Six servo valves stand on a 280 x 120 mm manifold and need an oil-filled cover with a place for their wiring. It must lift off with its cables still connected. Two a year.

From the centre of the manifold's face, the valves fill 118 mm to each end, and from -44 to +36 mm across. They are 86 mm high. Their 12 mm plugs stand at +28 mm across, between -100 and +100 along, and reach up to 94 mm.

A 2.5 mm gasket lies below the cover, and another with a flat lid on top. Six M6 tie rods, screwed into the manifold, pass through gaskets, cover and lid, at 0 and ±120 mm along and ±53 mm across. The wiring needs a terminal strip of 226 x 24 mm on two M4 screws 212 mm apart, eight M16 x 1.5 cable glands and two M14 x 1.5 oil hoses.

The oil is 0.35 bar above the sea, at most 1 bar.

To come off wired, the cover must carry the terminals itself. I divide it by a deck: valves below, wiring above. Only the valves' plugs then have to be drawn.

It is milled from a 6061 block, from both sides. For two pieces that beats a welded box, which would need its gasket faces machined anyway.

The lower room is 88 mm deep. With the gasket, the 8 mm deck clears the valves by 4.5 mm. The plugs reach 3.5 mm into one of two 24 mm slots that flank the terminal strip. Their leads rise through it, and oil passes through both.

The upper room is 40 mm deep. The glands enter 15 mm above the deck, so cables run straight to the strip.

Pressure hardly loads the walls; the fittings and tie rods set their thickness. At 14 mm they hold the gland threads and leave 3.7 mm on each side of a rod's hole. The rods clamp lid, cover and manifold together, so the cover needs no screws of its own.

The model, in CadQuery:

```python
"""Valve cover. The valves stand under its deck; above it, under a lid, is a room for the wiring. With the valves' plugs drawn it lifts off, wired.
z = 0 is its underside, which lies a gasket's 2.5 mm above the manifold's face."""

import cadquery as cq

SIDES = (-1, 1)
M4, M6_CLEAR = 4, 6.6
SMALL_PORT = 14
GLAND = 16
BOX_L, BOX_W, BOX_WALL, BOX_CORNER, POCKET_CORNER = 280, 120, 14, 10, 11
VALVE_ROOM, DECK_T, WIRING_ROOM, DECK_SLOT = 88, 8, 40, ((-115, 115), (18, 42))
COVER_DECK = VALVE_ROOM + DECK_T
COVER_H = COVER_DECK + WIRING_ROOM
LID_SCREWS = [(x, b * 53) for x in (-120, 0, 120) for b in SIDES]
COVER_GLANDS_X = (-75, -30, 30, 75)
STRIP_SCREWS = 106
TERMINAL_Z = 15
BOX_PORT_Z = 42


def oblong(length, width, height, r, at=(0, 0, 0)):
    """A block with rounded upright edges, standing on the point at."""
    return cq.Workplane("XY", origin=at).box(length, width, height, centered=(True, True, False)).edges("|Z").fillet(r)


BOX_ROOM = (BOX_L - 2 * BOX_WALL, BOX_W - 2 * BOX_WALL)

cover = (
    oblong(BOX_L, BOX_W, COVER_H, BOX_CORNER)
    .cut(oblong(*BOX_ROOM, VALVE_ROOM, POCKET_CORNER))
    .cut(oblong(*BOX_ROOM, WIRING_ROOM, POCKET_CORNER, (0, 0, COVER_DECK)))
)

(slot_x0, slot_x1), (slot_y0, slot_y1) = DECK_SLOT
for side in SIDES:
    middle = ((slot_x0 + slot_x1) / 2, side * (slot_y0 + slot_y1) / 2, 0)
    cover = cover.cut(oblong(slot_x1 - slot_x0, slot_y1 - slot_y0, COVER_H, POCKET_CORNER, middle))

# Each of these runs through both opposite walls
cover_glands = (
    cq.Workplane("XZ")
    .pushPoints([(x, COVER_DECK + TERMINAL_Z) for x in COVER_GLANDS_X])
    .circle(GLAND / 2)
    .extrude(BOX_W, both=True)
)
box_oil_ports = cq.Workplane("YZ").center(0, BOX_PORT_Z).circle(SMALL_PORT / 2).extrude(BOX_L, both=True)

lid_holes = cq.Workplane("XY").pushPoints(LID_SCREWS).circle(M6_CLEAR / 2).extrude(COVER_H)
deck_holes = (
    cq.Workplane("XY", origin=(0, 0, VALVE_ROOM))
    .pushPoints([(b * STRIP_SCREWS, 0) for b in SIDES])
    .circle(M4 / 2)
    .extrude(DECK_T)
)

result = cover.cut(cover_glands).cut(box_oil_ports).cut(lid_holes).cut(deck_holes)
```
